Four of these screws hold a small motor's frame together, which makes 120,000 a year: each goes in from behind through an aluminium housing and a moulded resin body and pulls on an aluminium flange. Measured from the face under its head, the 3.4 mm clearance hole runs 97 mm and an M3 threaded hole follows to 103.3 mm; the head has a relief 6.4 mm wide and 3.3 mm high. Each must keep about 1.5 kN of clamp at up to 105 °C, although the resin creeps a little.

The clamp has to survive creep, so I want a long, elastic screw. It is M3 and 102.5 mm long, which puts 5.5 mm of thread in the aluminium and stops 0.8 mm short of the hole's end.

The shank is 2.7 mm, close to the diameter from which an M3 thread is rolled, so one wire size serves for shank and thread. At 1.5 kN it stretches 1500 × 90.5 / (5.73 × 210,000) = 0.11 mm, and a few microns of creep cost little.

The stress in the thread is 1500 / 5.03 = 298 MPa. Hardened to class 10.9, the steel yields at about 940 MPa. Heading and thread rolling waste no metal at this number. The socket head, 5.5 mm wide and 3 mm high, fits the relief and is driven from straight behind. Only the last 12 mm are threaded.

The model, in CadQuery:

```python
"""Tie screw. A socket head on a long shank; the thread is rolled on its end."""

import math
import cadquery as cq

TIE_L = 102.5
TIE_SHANK = 2.7
TIE_THREAD = 12

d = 3
head_d, head_h, key = 5.5, 3, 2.5  # diameter, height, key
r, big, tip = d / 2, head_d / 2, 0.12 * d

# Origin in the face that bears
screw = (
    cq.Workplane("XZ")
    .polyline([
        (0, -TIE_L), (r - tip, -TIE_L), (r, tip - TIE_L),
        (r, TIE_THREAD - TIE_L), (TIE_SHANK / 2, TIE_THREAD - TIE_L), (TIE_SHANK / 2, 0),
        (big, 0), (big, 0.9 * head_h), (0.9 * big, head_h), (0, head_h),
    ])
    .close()
    .revolve(360, (0, 0), (0, 1))
)

socket = (
    cq.Workplane("XY")
    .workplane(offset=head_h)
    .polygon(6, key / math.cos(math.pi / 6))
    .extrude(-0.55 * head_h)
)

result = screw.cut(socket)
```
